- One of two side walls that hold a sloping plate above a level shelf. A wire feeder stands on the plate, or a hood straddles it: the hood's sides lap the walls' outer faces, down to 25 mm below the plate's upper face, and are welded to them.
- Datum: the lower front edge of the plate's upper face, which is 122 mm above the shelf.
- The plate is 6 mm thick, 280 mm wide and 390 mm long, and rises to the rear at 30°.
- The shelf ends 348 mm behind the datum.
- Load: about 32 kg on the pair, with the feeder and a full 15 kg reel (estimate).
- A thick welding lead leaves through the plate near its front and goes down between the walls.
- Hands reach in to thread the wire.
- 360 a year.

Each wall carries under 160 N, so stiffness in handling and welding sets the thickness: 3 mm mild steel.

The top edge runs the plate's full 390 mm, so the plate is held from end to end. The bottom edge is cut at 30° to it and stands on the shelf for 278 mm, from 70 to 348 mm behind the datum, where the shelf ends. The front edge is square to the slope. It leans back toward the shelf and leaves the corner under the plate's front open for a hand.

Five straight cuts make the outline, and a left and a right wall are the same piece. It is laser-cut, with a 0.5 mm chamfer on both faces for the hands that reach past it, and welded to shelf and plate, and to the hood where there is one. At the rear, the wall ends square to the slope down to 30 mm below the plate's upper face, and only from there runs down to the shelf's end, so the hood's side has wall behind it over its full length.

The part in CadQuery (millimetres):

```python
"""Wedge cheek.

Drawn with the sloping plate laid level: from the datum, y runs up the slope and z stands square to the plate.
The shelf's edge therefore slants by 30 degrees, and so does, by about as much from z, the long rear edge, which stands nearly upright on the shelf. x = 0 is the middle of the wall's thickness.
"""

import math
import cadquery as cq

EDGE_BREAK = 0.5  # chamfer on the cut edges that hands meet, on plates too large to tumble
WEDGE_LEN = 390
WEDGE_RISE = 122
WEDGE_TILT = 30
WEDGE_T = 3
WEDGE_TOP_T = 6


def break_edges(part, through="Z"):
    """Chamfers a plate's outline and slots on both faces; through is the way of its thickness."""
    rims = part.faces(f"|{through}").edges().filter(lambda edge: not edge.IsClosed())
    return rims.chamfer(EDGE_BREAK)


def polar(r, angle):
    return r * math.cos(math.radians(angle)), r * math.sin(math.radians(angle))


WEDGE_RUN = polar(WEDGE_LEN, WEDGE_TILT)[0]

c, s = polar(1, WEDGE_TILT)
foot = (WEDGE_RUN - 60) * c, -WEDGE_RISE / c - (WEDGE_RUN - 60) * s
part = (
    cq.Workplane("YZ")
    .workplane(offset=-WEDGE_T / 2)
    .polyline([(0, -WEDGE_TOP_T), (WEDGE_LEN, -WEDGE_TOP_T), (WEDGE_LEN, -30), foot, (0, -WEDGE_RISE / c)])
    .close()
    .extrude(WEDGE_T)
)

result = break_edges(part, "X")
```
